- Cross wall in the welded chassis of a hospital robot. It passes the load of the two front casters into the chassis's side members.
- Heights are from the top of the floor plate, widths from the middle.
- Behind it: two side members, each a 4 mm web on edge, centred 115 mm either side.
- In front: a 4 mm shelf, 356 mm wide, top at 29 mm. On it stand two 4 mm ribs, also at 115 mm, which meet the wall up to 75 mm high.
- The casters' stems stand 79 mm ahead of the wall. Their wheels trail by 24 mm, so they swing to 103 mm ahead when the robot reverses. Each carries up to 785 N.
- Above: a removable cover plate, underside at 183 mm, which must seat on the side members.
- Plastic side covers begin at 194 mm.
- Three 4 mm sensor cables pass near the middle. A 3 mm lamp lead passes on each side, 170 mm out and 140 mm up.
- Indoors, wiped with disinfectant. 60 a year.

The caster load arrives as a couple. It is largest when the robot reverses and the wheels swing ahead of their stems: 785 N at 103 mm is 81 N m, and between shelf and rib top, 48 mm apart, that makes about 1.7 kN of push and pull. Because each rib meets the wall exactly where a side member's web ends behind it, the push goes straight through the sheet and hardly bends it. A flat 4 mm plate in S235 is enough, the same gauge as the members, shelf and ribs.

It is laser-cut, with no bends, and powder coated with the chassis. At 384 mm wide it stays 2 mm inside each side cover. At 180 mm high it stops 3 mm under the cover plate, so weld distortion here can't lift that plate off its seats.

A 30 mm hole in the middle, 53 mm up, takes a grommet for the sensor cables and lets their plugs through. Two 10 mm holes take the lamp leads in small grommets.

The part in FreeCAD (millimetres):

```python
"""Bulkhead. Here z counts from the ground, so the top of the floor plate is at z = 75; -y is ahead."""

import FreeCAD as App
import Part
from FreeCAD import Vector

BASE_W = 440
BASE_TOP = 262
SKIRT_DEEP = 26
INNER_W = BASE_W - 2 * SKIRT_DEEP
PLATE_Z = 70
PLATE_T = 5
TOP_T = 4
FLOOR = PLATE_Z + PLATE_T
WEB_T = 4
WEB_Y = (168, 793)
GROMMET_HOLE = 30
TUBE_HOLE = 10


def drill(shape, places, d):
    """Drill through the web at places (x, z)."""
    holes = [Part.makeCylinder(d / 2, WEB_T + 2, Vector(x, WEB_Y[0] - WEB_T - 1, z), Vector(0, 1, 0)) for x, z in places]
    return shape.cut(holes)


UNDER_TOP = BASE_TOP - TOP_T
BULKHEAD_HOLE = (0, 128)
LAMP_WAY = (170, 215)
LAMP_HOLES = [(side * LAMP_WAY[0], LAMP_WAY[1]) for side in (-1, 1)]

part = Part.makeBox(INNER_W - 4, WEB_T, UNDER_TOP - 3 - FLOOR, Vector(-INNER_W / 2 + 2, WEB_Y[0] - WEB_T, FLOOR))
top_corners = [e for e in part.Edges if abs(e.Length - WEB_T) < 1e-4 and abs(e.CenterOfMass.z - (UNDER_TOP - 3)) < 1e-4]
part = part.makeFillet(3, top_corners)
part = drill(part, [BULKHEAD_HOLE], GROMMET_HOLE)
part = drill(part, LAMP_HOLES, TUBE_HOLE)

result = part
Part.show(result)
```
